Bracket for the drive that lifts a test weight inside a balance. Datum: x from the mid-plane, y from the motor's shaft, z from the seats in the base.

- Seats, all M3: (±20, −15), (±8, 13) and (22, 0). The last three take threaded posts, which also clamp the bracket.
- Geared motor: outside the right-hand side, mounting face at x = 40, shaft pointing inward at z = 13. Its bush is 9 mm across; its ears take M3 screws at y = ±17.5, z = 21.
- Fork: 67.5 mm wide, swings on a 4 mm axle along x at y = 20, z = 35.5. The axle pulls up with about 8 N.
- Weight: its 8 mm neck crosses both sides at y = −25 and sinks to z = 33.3 at its axis.
- A circuit board begins at y = 27.

The motor gives 34 N mm. We build 4,000 a year.

Shaft and axle must keep their distance, or the weight's lift changes. One U-shaped piece holds both, so their holes are cut in the same blank. It is 2 mm stainless 304, laser-cut and bent twice.

The U is 80 mm wide outside, which puts the motor's face at x = 40 and leaves about 4 mm between the fork and each side. Both sides have a 4.2 mm hole for the axle. Only the right one has the 9.5 mm opening for the bush and two 3.4 mm holes for the ears.

Each side is low in front and high behind. Up to the shaft it ends at z = 27, so the weight's neck passes 2.3 mm above it at its lowest. From there it rises to z = 41.5 round the axle. The rear edge at y = 26 stops 1 mm short of the board.

Five 3.5 mm holes in the floor match the seats, so the posts help to clamp the bracket.

The part in OpenSCAD (millimetres):

```openscad
// Motor bracket. Here y counts from 57 mm in front of the motor's shaft, and z from 17 mm below the seats.

$fn = 96;

CELL_SEAT = 17;
WEIGHT_Z = 52.5;
CAM_Y = 57;
CAM_Z = 30;
FORK_Y = 77;
AXLE_D = 4;
BRACKET_W = 80;
BRACKET_T = 2;
BRACKET_SCREWS = [[-20, 42], [20, 42]];
POSTS = [[-8, 70], [8, 70]];
CAM_GUARD = [22, CAM_Y];  // keeps the cam on its shaft
DRIVE_SEATS = concat(BRACKET_SCREWS, POSTS, [CAM_GUARD]);
MOTOR_OFFSET = 8;
MOTOR_EARS = 35;
SIDES = [-1, 1];
eps = 0.01;

EARS = [for (s = SIDES) [CAM_Y + s * MOTOR_EARS / 2, CAM_Z + MOTOR_OFFSET]];

front = EARS[0][0] - 6;
tail = FORK_Y + 6;
low = EARS[0][1] + 6;
high = WEIGHT_Z + 6;

module rounded_rectangle(width, height, r) {
    offset(r = r)
        square([width - 2 * r, height - 2 * r], center = true);
}

// The section of sheet bent to a U, standing on the origin.
module channel(width, height, t) {
    intersection() {
        translate([0, height])
            difference() {
                rounded_rectangle(width, 2 * height, 2 * t);
                rounded_rectangle(width - 2 * t, 2 * (height - t), t);
            }
        translate([-width, 0])
            square([2 * width, height]);
    }
}

// The outline of the bracket from the side, with the hole for the axle.
module side() {
    difference() {
        polygon([
            [front, CELL_SEAT], [tail, CELL_SEAT], [tail, high],
            [FORK_Y - 6, high], [CAM_Y, low], [front, low]
        ]);
        translate([FORK_Y, WEIGHT_Z])
            circle(AXLE_D / 2 + 0.1);
    }
}

module bracket() {
    difference() {
        intersection() {
            translate([0, tail, CELL_SEAT])
                rotate([90, 0, 0])
                    linear_extrude(tail)
                        channel(BRACKET_W, high, BRACKET_T);
            rotate([90, 0, 90])
                linear_extrude(2 * BRACKET_W, center = true)
                    side();
        }

        // The motor sits on the +x wall only.
        rotate([90, 0, 90])
            linear_extrude(BRACKET_W) {
                translate([CAM_Y, CAM_Z])
                    circle(4.75);
                for (p = EARS)
                    translate(p)
                        circle(1.7);
            }

        for (p = DRIVE_SEATS)
            translate([p[0], p[1], CELL_SEAT - eps])
                cylinder(r = 1.75, h = BRACKET_T + 2 * eps);
    }
}

bracket();
```
